This housing for a gel light, 2,000 a year, holds a wet floor between two facing light rows; spills drain left, and a lead crosses on the right. From the centre of its bottom edge (x right, y rear, z up) it takes a 163×102×2 mm glass stage at (-16, -7.5), flush; two 128×23×2 mm panes 120 mm apart about y = -7.5; M3 screws at (±15, -96.1), (±15, 81.1), (-72, 95.2), (-36, 95.2) on z = 21, and (±91, ±91) on z = 1, where a steel cover backs the floor; hinge screws at (±33, -95.5), (±49, -95.5) under leaves at z = 33, which lie in 7.3 mm wide pockets of a 131 mm bar centred on x = 0 and have M3 pan heads, 2.4 mm high, under them at (±41, -95.5); 12×2.5 mm bumpers at (±74, -101.2); the lid's underside at z = 34 near (±61, 92); and, at the rear, a 19.2×13 mm snap-in switch (x 72, z 14) and a 10 mm plug (x -50, z 12.9). Each hinge end lifts with 470 N; hands press 50 N on the stage.

Liquid must stay out, so floor, ramp and both light housings are one die casting in aluminium A380, powder coated. Walls are 2.5 mm and the roof 3 mm. The walls facing the wet floor lean by 3°, so the die's halves shut on them and leave both windows open without slides. The switch and plug holes take one slide in the rear wall.

The stage's recess is 164 x 103 x 2.3 mm, which leaves room for silicone under and round the glass. The floor below is 1.7 mm thick and rests on the cover. The left edge has no lip; on the right a ramp rises to 13 mm over the lead's way.

Bosses of 6 mm hang from the roof with M3 threads 5.5 mm deep. Slotted pegs hold the leads. Two round rests, 4 mm high, stop the lid, and raised seats carry the hinge leaves. The switch's seat is sunk, to leave a panel its catches can grip.

The model, in build123d:

```python
"""Base."""

import math
from build123d import *

BASE, BASE_H, BASE_R, BEVEL = 210, 30, 20, 3
WALL, ROOF = 2.5, 3
DRAFT, CORE_DRAFT, WELL_DRAFT = 1, 2, 3  # the die's halves shut on the well's walls
FLOOR, COVE, ROOT_R = 5, 1, 0.5
WELL, WELL_Y, WELL_X = 120, -7.5, 70  # between the blocks, its middle, where their walls turn away
REAR_SPLAY, FRONT_SPLAY = 38, 25
RAMP_FOOT, RAMP_HEAD, RIM_H = 71, 90, 13
WINDOW_W, WINDOW_TOP = 130, 25
REST_D, REST_H, REST_X, REST_Y = 12, 4, 61, 92
BOSS_D, BOSS_Z, POST = 6, 21, 91
BOSS_THREAD = 5.5
BAY_FORKS, WAY_FORKS = [(-5, 93), (45, 93)], [(96, 45), (96, -55)]  # slotted pegs that hold the leads
FORK_GAP, FORK_SLOT, FORK_DEEP = 0.4, 2, 6  # gap: over the plate, which shuts the slots
SWITCH_X, SWITCH_Z, SWITCH_CUT = 72, 14, (19.5, 13.2)  # the cut-out is 19.4 x 13 after coating
SWITCH_SEAT = BASE / 2 - 1  # sunk, to leave a panel of 2 for the catches
PORT_X, PORT_D = -50, 13  # takes plug bodies to 12
STAGE_W, STAGE_L, STAGE_R, STAGE_X = 163, 102, 0.5, -16
GLASS_T, BED, JOINT = 2, 0.3, 0.5  # silicone lies under each glass and round its edge
PLATE_IN = 1
AXIS_Y = -95.5
AXIS_Z = 36
BAR_L = 131
SHAFT_D = 4.4
BAND_T = 0.8
BAND_X = BAR_L / 2
LEAF_W = 7
LEAF_L = 36.5
LEAF_HOLES = (16.5, 24.5, 32.5)
SEAT_CORE = 1
SEAT_W, SEATS = 6.6, [(0.5, 21), (28, 36.5)]  # from the bar's end; the leaf screw's head lies between them
BUMPER_L = 12
BUMPER_W = 2.5
BUMPER_SUNK = 1
BUMPER_X = 74
BUMPER_Y = -101.2
LED_BACK = 19
PCB_T = 1.6
PAD_T = 0.5
FLANGE_SCREW = (15, 7.5)
DRIVER_X = -55
DRIVER_Y = 89.7
DRIVER_HOLES = [(-17, -5.5), (19, -5.5)]
SOCKET_AXIS = 6.5
ROCKER_SWITCH_L = 21  # rim length, in front of the panel
ROCKER_SWITCH_W = 15  # rim width
SCREW_D, PITCH, CLEAR = 3, 0.5, 3.4  # all screws are M3
SIDES = (-1, 1)
LEAF_Z = AXIS_Z - SHAFT_D / 2 - BAND_T
FORK_Z = PLATE_IN + FORK_GAP
BRACKET_Y = WELL / 2 + LED_BACK + PCB_T + PAD_T
PORT_Z = BOSS_Z - PCB_T - SOCKET_AXIS
POSTS = [(i * POST, j * POST) for i in SIDES for j in SIDES]
BRACKET_BOSSES = [(i * FLANGE_SCREW[0], WELL_Y + j * (BRACKET_Y + FLANGE_SCREW[1])) for j in SIDES for i in SIDES]
DRIVER_BOSSES = [(DRIVER_X + x, DRIVER_Y - y) for x, y in DRIVER_HOLES]
BAR_SCREWS = [(i * (BAND_X - x), AXIS_Y) for i in SIDES for x in LEAF_HOLES[::2]]
BUMPERS = [(i * BUMPER_X, BUMPER_Y) for i in SIDES]
DOWN = (Align.CENTER, Align.CENTER, Align.MAX)


def drill_depth(thread):
    return round(thread + 1.5 * PITCH + 0.05, 1)


def tapped_hole(thread):
    """A blind thread with the tap drill's run-out under it."""
    with BuildPart(mode=Mode.PRIVATE) as hole:
        Cylinder(SCREW_D / 2, thread, align=DOWN)
        Cylinder((SCREW_D - PITCH) / 2, drill_depth(thread), align=DOWN)
    return hole.part


def from_below(spots, z):
    return [Pos(x, y, z) * Rot(X=180) for x, y in spots]


def blocks(inset, height, bevel):
    """The front and rear block, before they are trimmed to the outline."""
    with BuildPart(mode=Mode.PRIVATE) as part:
        for side, splay in zip(SIDES, (FRONT_SPLAY, REAR_SPLAY)):
            near, reach = WELL_Y + side * WELL / 2, BASE / 2
            far = near + side * reach * math.tan(math.radians(splay))
            with BuildSketch():
                Polygon(*[(-WELL_X, near), (WELL_X, near), (WELL_X + reach, far), (-WELL_X - reach, far)][::side], align=None)
                offset(amount=-inset, kind=Kind.INTERSECTION)
            extrude(amount=height, taper=WELL_DRAFT)
        chamfer(part.edges().group_by(Axis.Z)[-1], bevel)
    return part.part


def hull(inset, height, bevel, draft, deck, cove=0):
    """Both blocks and the deck between them, inside the rounded outline."""
    with BuildPart(mode=Mode.PRIVATE) as outline:
        with BuildSketch():
            RectangleRounded(BASE - 2 * inset, BASE - 2 * inset, BASE_R - inset)
        extrude(amount=height, taper=draft)
        chamfer(outline.edges().group_by(Axis.Z)[-1], bevel)
    with BuildPart(mode=Mode.PRIVATE) as part:
        with BuildSketch(Plane.XZ):
            Polygon((-BASE, 0), (BASE / 2 + 1, 0), *deck, align=None)
        extrude(amount=BASE, both=True)
        add(blocks(inset, height, bevel))
        if cove:
            fillet(part.edges(Select.NEW).filter_by(lambda edge: edge.center().Z >= FLOOR and edge.center().X < BASE / 2 + 1), cove)
        add(outline.part, mode=Mode.INTERSECT)
    return part.part


def stage_recess():
    """Room for the stage and its silicone, from z = 0 up."""
    with BuildPart(mode=Mode.PRIVATE) as recess:
        with BuildSketch():
            RectangleRounded(STAGE_W + 2 * JOINT, STAGE_L + 2 * JOINT, STAGE_R + JOINT)
        extrude(amount=BED + GLASS_T)
        fillet(recess.edges().group_by(Axis.Z)[0], JOINT)
    return recess.part


def base_outside():
    deck = [(BASE / 2 + 1, RIM_H - BEVEL - 1), (BASE / 2 - BEVEL, RIM_H), (RAMP_HEAD, RIM_H), (RAMP_FOOT, FLOOR), (-BASE, FLOOR)]
    with BuildPart(mode=Mode.PRIVATE) as part:
        add(hull(0, BASE_H, BEVEL, DRAFT, deck, COVE))
        with BuildSketch(Plane.XY.offset(FLOOR)):  # the floor runs level up to both windows
            with Locations((0, WELL_Y)):
                Rectangle(WINDOW_W + 2, WELL + 2 * FLOOR * math.tan(math.radians(WELL_DRAFT)))
        extrude(amount=2 * COVE, taper=-WELL_DRAFT, mode=Mode.SUBTRACT)
        with BuildSketch(Plane.XY.offset(BASE_H)):  # lid rests
            with Locations((-REST_X, REST_Y), (REST_X, REST_Y)):
                Circle(REST_D / 2)
        extrude(amount=REST_H, taper=15)
        fillet(part.edges(Select.LAST).group_by(Axis.Z)[0], ROOT_R)
        fillet(part.edges().group_by(Axis.Z)[-1], 1)
        with BuildSketch(Plane.XY.offset(BASE_H)):  # seats of the hinge leaves, under the bar
            for start, end in SEATS:
                with Locations(*[(i * (BAND_X - (start + end) / 2), AXIS_Y) for i in SIDES]):
                    RectangleRounded(end - start, SEAT_W, 2.5)
        extrude(amount=LEAF_Z - BASE_H, taper=WELL_DRAFT)
        fillet(part.edges(Select.LAST).group_by(Axis.Z)[0], ROOT_R)
        with BuildSketch(Plane.XY.offset(BASE_H)):  # the bumpers' seats run out in the bevel
            with Locations(*[(x, y - BUMPER_W / 2) for x, y in BUMPERS]):
                RectangleRounded(BUMPER_L + 0.6, 2 * BUMPER_W, 0.5)
        extrude(amount=-BUMPER_SUNK, mode=Mode.SUBTRACT)
        with Locations((STAGE_X, WELL_Y, FLOOR - GLASS_T - BED)):  # the stage lies flush
            add(stage_recess(), mode=Mode.SUBTRACT)
    return part.part


def boss(height):
    """Hangs from the roof, with a fillet at its root."""
    tip, root = BOSS_D / 2, BOSS_D / 2 + height * math.tan(math.radians(DRAFT))
    with BuildPart(mode=Mode.PRIVATE) as part:
        with BuildSketch(Plane.XZ) as half:
            Polygon((0, 0), (tip, 0), (root, height), (root + 1.5, height), (root + 1.5, height + 0.1), (0, height + 0.1), align=None)
            fillet(half.vertices().sort_by_distance((root, height))[0], 1)
        revolve()
    return part.part


def fork(height):
    """A boss with a slot along x, into which the leads are pressed."""
    with BuildPart(mode=Mode.PRIVATE) as part:
        add(boss(height))
        with BuildSketch(Plane.YZ) as slot:
            Trapezoid(FORK_SLOT, FORK_DEEP, 90 - CORE_DRAFT, align=(Align.CENTER, Align.MIN))
            fillet(slot.vertices().group_by(Axis.Y)[-1], 0.7)
        extrude(amount=BOSS_D, both=True, mode=Mode.SUBTRACT)
    return part.part


def base_inside():
    """The room under the shell: it opens the two light windows, and a wire way runs under the ramp."""
    deck = [(BASE / 2 + 1, RIM_H - BEVEL - WALL - 2), (BASE / 2 - BEVEL - 1, RIM_H - WALL), (RAMP_HEAD + 0.5, RIM_H - WALL),
            (RAMP_FOOT + 0.5, FLOOR - WALL), (RAMP_FOOT - 1, PLATE_IN), (-BASE, PLATE_IN)]
    top = BASE_H - ROOF
    with BuildPart(mode=Mode.PRIVATE) as part:
        with BuildSketch():
            with Locations((0, WELL_Y)):
                Rectangle(WINDOW_W + 1, WELL + 6 * WALL)
        extrude(amount=WINDOW_TOP, taper=CORE_DRAFT)
        add(blocks(0, BASE_H, BEVEL), mode=Mode.INTERSECT)
        add(hull(WALL, top, BEVEL / 2, CORE_DRAFT, deck))
        with BuildSketch(Plane.XY.offset(top)):  # the rests are cored
            with Locations((-REST_X, REST_Y), (REST_X, REST_Y)):
                Circle(REST_D / 2 - WALL)
        extrude(amount=REST_H, taper=15)
        fillet(part.edges().group_by(Axis.Z)[-1], ROOT_R)
        with BuildSketch(Plane.XY.offset(top)):  # so are the leaves' seats
            with Locations(*[(i * (BAND_X - LEAF_L / 2), AXIS_Y) for i in SIDES]):
                SlotOverall(LEAF_L, LEAF_W)
        extrude(amount=SEAT_CORE, taper=15)
        fillet(part.edges(Select.LAST).group_by(Axis.Z)[-1], ROOT_R)
        for spots, z in ((POSTS, PLATE_IN), (BRACKET_BOSSES + DRIVER_BOSSES, BOSS_Z)):
            with Locations(*[(x, y, z) for x, y in spots]):
                add(boss(top - z), mode=Mode.SUBTRACT)
        for spots, root, turn in ((BAY_FORKS, top, 0), (WAY_FORKS, RIM_H - WALL, 90)):
            with Locations(*[Pos(x, y, FORK_Z) * Rot(Z=turn) for x, y in spots]):
                add(fork(root - FORK_Z), mode=Mode.SUBTRACT)
    return part.part


def base_ports(reach):
    """The switch's seat and cut-out and the plug's hole, from inside the rear wall to reach outside it."""
    rear = Plane.XZ.offset(-SWITCH_SEAT)
    with BuildPart(mode=Mode.PRIVATE) as part:
        with BuildSketch(rear):
            with Locations((SWITCH_X, SWITCH_Z)):
                Rectangle(*SWITCH_CUT)
            with Locations((PORT_X, PORT_Z)):
                Circle(PORT_D / 2)
        extrude(amount=WALL + 0.5)
        with BuildSketch(rear):
            with Locations((SWITCH_X, SWITCH_Z)):
                RectangleRounded(ROCKER_SWITCH_L + 0.8, ROCKER_SWITCH_W + 0.8, 1.2)
            with Locations((PORT_X, PORT_Z)):
                Circle(PORT_D / 2)
        extrude(amount=-reach)
    return part.part


with BuildPart() as base:
    add(base_outside())
    add(base_inside(), mode=Mode.SUBTRACT)
    add(base_ports(WALL), mode=Mode.SUBTRACT)
    with Locations(*from_below(POSTS, PLATE_IN), *from_below(BRACKET_BOSSES + DRIVER_BOSSES, BOSS_Z)):
        add(tapped_hole(BOSS_THREAD), mode=Mode.SUBTRACT)
    with Locations(*[(x, y, LEAF_Z) for x, y in BAR_SCREWS]):
        Hole(CLEAR / 2, depth=LEAF_Z - BASE_H + ROOF)

result = base.part
```
